This part carries and turns a tether reel, and the tether's optical fibre runs out through it. Measured from its inner end, two 15 x 24 x 5 bearings start at 6 and 22, a gear 10 wide starts at 11.5 between them, and the spool's 15 bore spans 39 to 51, with an open room round the axle from there to 73.5; a cap is drawn against the outer end at 75. An optical rotary joint with an M8 nose 8 long enters the inner end and sends a 0.9 mm fibre towards that room; the drive gives up to 2 N m, reel weight and tether together pull with 40 N, the robot is hosed down, and ten are made a year.

Diameter is set by the bearings and the fibre, not by load: 40 N on the overhung spool bends the axle by about 1.3 N m, some 4 MPa. I use stainless 303, 14.96 in diameter and 75 long, drilled, tapped and ground.

The inner end has an M8 thread 10 deep. Its 6.8 core hole simply runs on to 61 as the fibre's way. There a slot of 16 x 4 opens the side, long enough for the fibre to leave on a gentle curve. An M5 thread in the outer end holds the cap, which stops against the axle and keeps the spool on with 0.05 mm of end play. With the 6.8 hole at full width down to 61, 3.3 mm of metal would stay between two flat-ended holes, but the points of ordinary drills, 2.0 and 1.3 mm long, use all of it up and the holes meet. So the depth of 61 counts to the 6.8 drill's point, which is drawn; the M5 hole's point takes 1.3 of the 3.3 mm, and 2 mm of solid metal stays.

Two seats for 5 x 5 x 10 keys drive gear and spool. They leave only 1.1 mm over the bore. At 2 N m the key force is 2/0.0075 = 267 N, so I accept that. The slot lies on the opposite side.

CAD program (build123d, mm):

```python
"""Reel axle, along z; its inner end lies at z = 14, so levels here are 14 more than those measured from that end. The rotary joint screws into that end; its pigtail runs along the bore and out of the window into the spool core."""

import math
from build123d import *

STUB_D = 15
KEY_L = 18
CASE_X = 16
SPOOL_END = 89
REEL_GEAR_X = 25.5
REEL_GEAR_W = 10
CORE_KEY_X = 59
FIBRE_GROOVE_W = 4
FIBRE_BORE_END = 75
FIBRE_WINDOW_L = 16
THREADS = {2.5: (0.45, 2.05, 2.9), 3: (0.5, 2.5, 3.4), 4: (0.7, 3.3, 4.5), 5: (0.8, 4.2, 5.5), 6: (1, 5, 6.6), 8: (1.25, 6.8, 9), 16: (1.5, 14.5, 17),
           20: (1.5, 18.5, 21)}
CUT = Mode.SUBTRACT
STANDING = (Align.CENTER, Align.CENTER, Align.MIN)


def frame_of(axis, point, level, way=1):
    """A frame on the axis named through the point (its two other coordinates), with z along the axis or against it."""
    u, v = point
    origin, x_dir, z_dir = {"x": ((level, u, v), (0, 1, 0), (way, 0, 0)), "y": ((u, level, v), (1, 0, 0), (0, way, 0)), "z": ((u, v, level), (1, 0, 0), (0, 0, way))}[axis]
    return Plane(origin, x_dir, z_dir).location


def rounds(points, d, start, end, axis="z", mode=Mode.ADD):
    with Locations(*[frame_of(axis, p, min(start, end)) for p in points]):
        Cylinder(d / 2, abs(end - start), align=STANDING, mode=mode)


def drill(points, d, start, end, axis="z"):
    rounds(points, d, start, end, axis, CUT)


def tap(points, m, start, end, axis="z"):
    """Blind threads; the tap drill goes three pitches further."""
    drill(points, m, start, end, axis)
    drill(points, THREADS[m][1], start, end + math.copysign(3 * THREADS[m][0], end - start), axis)


def outline(points):
    """A polygon; a third number rounds that corner."""
    with BuildSketch() as sketch:
        flat = [p[:2] for p in points]
        turn = sum(a[0] * b[1] - a[1] * b[0] for a, b in zip(flat, flat[1:] + flat[:1]))
        Polygon(*(flat if turn > 0 else flat[::-1]), align=None)
        for p in points:
            if len(p) > 2:
                fillet(sketch.vertices().sort_by_distance((*p[:2], 0))[0], p[2])
    return sketch.sketch


def oblong(length, width, at=(0, 0), angle=0):
    with BuildSketch() as sketch:
        with Locations(at):
            SlotOverall(length, width, rotation=angle)
    return sketch.sketch


def prism(sketch, start, end, axis="z", mode=Mode.ADD):
    way = -1 if axis == "y" else 1
    extrude(frame_of(axis, (0, 0), start, way) * sketch, end - start, dir=[float(axis == a) for a in "xyz"], mode=mode)


def section(start, outer, inner=(), edge=0.5):
    """Half the section of a turned piece from its steps (diameter, up to z), with lead-in chamfers on all outer corners."""
    def stairs(steps):
        levels = [start] + [z for _, z in steps]
        return [(d / 2, z) for (d, _), pair in zip(steps, zip(levels, levels[1:])) for z in pair]

    loop, points = stairs(outer) + stairs(inner or [(0, outer[-1][1])])[::-1], []
    for before, here, after in zip(loop[-1:] + loop, loop, loop[1:] + loop[:1]):
        back, on = Vector(before) - Vector(here), Vector(after) - Vector(here)
        if edge and here[0] and on.cross(back).Z > 0 and min(back.length, on.length) > 2 * edge:
            points += [tuple(Vector(here) + way.normalized() * edge)[:2] for way in (back, on)]
        else:
            points.append(here)
    return Plane.XZ * outline(points)


def key_seat(shaft_d, levels, width=6, length=KEY_L, side=1):
    """DIN 6885 seats on the +x or -x side of a shaft."""
    for z in levels:
        prism(oblong(length, width, (0, z), 90), side * key_floor(shaft_d, width), side * shaft_d, "x", CUT)


def key_floor(shaft_d, width=6):
    return shaft_d / 2 - (width + 1) / 2


start = CASE_X - 2
with BuildPart() as axle:
    revolve(section(start, [(STUB_D - 0.04, SPOOL_END)]))
    drill([(0, 0)], 8, start, start + 10)
    point = 0.3 * THREADS[8][1]  # length of the drill's point; the hole's depth counts to its tip, to stay clear of the M5 hole
    drill([(0, 0)], THREADS[8][1], start, FIBRE_BORE_END - point)
    with Locations(frame_of("z", (0, 0), FIBRE_BORE_END - point)):
        Cone(THREADS[8][1] / 2, 0, point, align=STANDING, mode=CUT)
    key_seat(STUB_D, [REEL_GEAR_X + REEL_GEAR_W / 2, CORE_KEY_X], 5, 10)
    prism(oblong(FIBRE_WINDOW_L, FIBRE_GROOVE_W, (0, FIBRE_BORE_END - FIBRE_WINDOW_L / 2), 90), -STUB_D, -2, "x", CUT)
    tap([(0, 0)], 5, SPOOL_END, SPOOL_END - 8.3)

result = axle.part
```
